Inside a sealed outdoor cabinet, a 100 W convection heater with fins at up to 120 °C has to be screened from hands, loose cables and a thermostat beside it, while air still rises through the fins. Take as datum the point on the steel mounting plate below the heater's centre (x right, y up, z out of the plate): the heater spans x ±20, its fins run from y -35 to 50 and out to z 92.5, its terminals lie below them from y -50, and its 35 mm wide, 7.5 mm high rail runs along x. The cabinet's wall is at x -52, wires are fixed from x 55 onwards, and the plate can be tapped M4 where needed. One goes in each of 2,000 cabinets a year.

Air must enter below and leave above, so the guard is a flue with slotted ends: one wall beside the heater, a roof over it and a plain apron down from the roof's free edge. The cabinet's wall bounds that side, but without the apron the 28 mm gap beside the roof would admit a finger. So would open ends, where the fins begin 4 mm inside. The ends have 4 mm slots between 2 mm bars. Behind a 4 mm slot ISO 13857 asks for 2 mm, and the fins lie 2.5 mm behind the bars. The slots open 1,728 mm² at each end, more than the 1,372 mm² between the fins.

The apron stands 3 mm from the heater's side and laps its case by 2.5 mm, so it can end well above the rail and the end clamp. Both ends reach down to 3 mm above the plate, since a finger would otherwise get in through the gap between case and wall; the lower one is cut out with 2.5 mm to spare round the case.

The apron gets hot itself. Through 3 mm of air it takes up about 10 W/m²K from fins at 120 °C, and it sheds about 6 W/m²K to air of 15 °C, at which the thermostat opens: (10 x 120 + 6 x 15) / 16 gives about 80 °C. The roof therefore gets a hot-surface label, W017 of ISO 7010.

It is galvanised steel, 1.52 mm thick, which bears the heat and needs no paint. The laser cuts it. The brake bends the foot outward from the wall, the apron from the roof, both ends inward from the wall, and last the roof, which comes down between the ends. The apron is longer than the roof is wide, so this last bend takes a tall gooseneck punch, in sections that fit between the ends.

The wall stands 12.7 mm from the heater's side and the roof 13.7 mm above the fins. The guard runs from y -39 to 54. That covers the fins over their whole length but leaves the terminals below free for a screwdriver.

The rail passes underneath, so a notch 40 mm wide and 10 mm high is cut through wall and foot, with 2.5 mm to spare on each side and above. Each half of the 18 mm foot has a 4.8 mm hole for an M4 screw, 58 mm apart.

The model, in FreeCAD:

```python
"""Heater guard. A flue with slotted ends that keeps cables and fingers off the fins and their glow off the thermostat.

x = 0 is the middle of the wall's thickness, 33.5 mm to the right of the heater's centre; y and z are measured from the brief's datum.
"""

import FreeCAD as App
import Part
from FreeCAD import Vector

BEND = 1.5
SCREW_HOLE = 4.8
RETAINER_T = 1.52
FOOT_SCREW = 11
CORNER = 3
GUARD_ENDS = (-39, 54)
GUARD_HIGH = 107
GUARD_ROOF = 58
GUARD_FOOT = 18
GUARD_NOTCH, GUARD_PITCH = (40, 10), 58
APRON_END = 41  # laps the heater's case, whose front is at 43.5
CASE_CUT = (-11, 46)  # 2.5 clear of the case's side and front
SLOT, SLOT_PITCH, SLOTS, SLOTS_AT = (48, 4), 6, 9, (-31, 74)
RELIEF = 2

HALF_T = RETAINER_T / 2
OUTER_BEND = BEND + RETAINER_T
WALL_Y = (GUARD_ENDS[0] + OUTER_BEND, GUARD_ENDS[1] - OUTER_BEND)  # the wall's flat, between its bends
WALL_Z = (RETAINER_T + BEND, GUARD_HIGH - HALF_T - BEND)


def bent_face(corners):
    """Face with square corners, each given as (point, radius); radius 0 leaves it sharp."""
    ends, arcs = [], []
    for i, (point, radius) in enumerate(corners):
        if radius == 0:
            ends.append((point, point))
            arcs.append(None)
            continue
        back = (corners[i - 1][0] - point).normalize()
        ahead = (corners[(i + 1) % len(corners)][0] - point).normalize()
        start, end = point + back * radius, point + ahead * radius
        inward = back + ahead
        middle = point + inward * radius - inward * (radius / inward.Length)
        ends.append((start, end))
        arcs.append(Part.Arc(start, middle, end).toShape())

    edges = []
    for i, arc in enumerate(arcs):
        edges.append(Part.LineSegment(ends[i - 1][1], ends[i][0]).toShape())
        if arc:
            edges.append(arc)
    return Part.Face(Part.Wire(edges))


# The section of the sheet, bent with inside radius BEND
section = [
    (-GUARD_ROOF, APRON_END, 0),
    (-GUARD_ROOF, GUARD_HIGH + HALF_T, OUTER_BEND),
    (HALF_T, GUARD_HIGH + HALF_T, OUTER_BEND),
    (HALF_T, RETAINER_T, BEND),
    (GUARD_FOOT, RETAINER_T, 0),
    (GUARD_FOOT, 0, 0),
    (-HALF_T, 0, OUTER_BEND),
    (-HALF_T, GUARD_HIGH - HALF_T, BEND),
    (RETAINER_T - GUARD_ROOF, GUARD_HIGH - HALF_T, BEND),
    (RETAINER_T - GUARD_ROOF, APRON_END, 0),
]
guard = bent_face([(Vector(x, WALL_Y[0], z), r) for x, z, r in section]).extrude(
    Vector(0, WALL_Y[1] - WALL_Y[0], 0)
)
foot_corners = [
    e for e in guard.Edges
    if e.BoundBox.XMin > GUARD_FOOT - 0.01 and e.BoundBox.YLength < 0.01
]
guard = guard.makeFillet(CORNER, foot_corners)

# The wall with both ends bent from it, in plan
plan = [
    (-GUARD_ROOF, GUARD_ENDS[0], 0),
    (HALF_T, GUARD_ENDS[0], OUTER_BEND),
    (HALF_T, GUARD_ENDS[1], OUTER_BEND),
    (-GUARD_ROOF, GUARD_ENDS[1], 0),
    (-GUARD_ROOF, GUARD_ENDS[1] - RETAINER_T, 0),
    (-HALF_T, GUARD_ENDS[1] - RETAINER_T, BEND),
    (-HALF_T, GUARD_ENDS[0] + RETAINER_T, BEND),
    (-GUARD_ROOF, GUARD_ENDS[0] + RETAINER_T, 0),
]
ends = bent_face([(Vector(x, y, WALL_Z[0]), r) for x, y, r in plan]).extrude(
    Vector(0, 0, WALL_Z[1] - WALL_Z[0])
)

case = Part.makeBox(  # the lower end makes way for the heater's case
    2 * GUARD_ROOF,
    -2 * GUARD_ENDS[0],
    2 * CASE_CUT[1],
    Vector(CASE_CUT[0] - 2 * GUARD_ROOF, 2 * GUARD_ENDS[0], -CASE_CUT[1]),
)
slots = [
    Part.makeBox(
        SLOT[0],
        GUARD_ENDS[1] - GUARD_ENDS[0],
        SLOT[1],
        Vector(
            SLOTS_AT[0] - SLOT[0] / 2,
            GUARD_ENDS[0],
            SLOTS_AT[1] + (i - (SLOTS - 1) / 2) * SLOT_PITCH - SLOT[1] / 2,
        ),
    )
    for i in range(SLOTS)
]
ends = ends.cut([case] + slots)
end_corners = [
    e for e in ends.Edges
    if e.BoundBox.XMax < -GUARD_ROOF + 0.01 and e.BoundBox.ZLength < 0.01
]
ends = ends.makeFillet(CORNER, end_corners)

reliefs = [  # where the bends meet
    Part.makeCylinder(RELIEF / 2, 2 * BEND, Vector(-BEND, y, z), Vector(1, 0, 0))
    for y in WALL_Y
    for z in WALL_Z
]
guard = guard.fuse(ends).cut(reliefs)

notch = Part.makeBox(
    3 * GUARD_FOOT, *GUARD_NOTCH, Vector(-3 * GUARD_FOOT / 2, -GUARD_NOTCH[0] / 2, 0)
)
guard = guard.cut(notch)  # over the rail

screw_holes = [
    Part.makeCylinder(SCREW_HOLE / 2, RETAINER_T, Vector(FOOT_SCREW, y, 0))
    for y in (-GUARD_PITCH / 2, GUARD_PITCH / 2)
]
guard = guard.cut(screw_holes)

result = guard.removeSplitter()
Part.show(result)
```
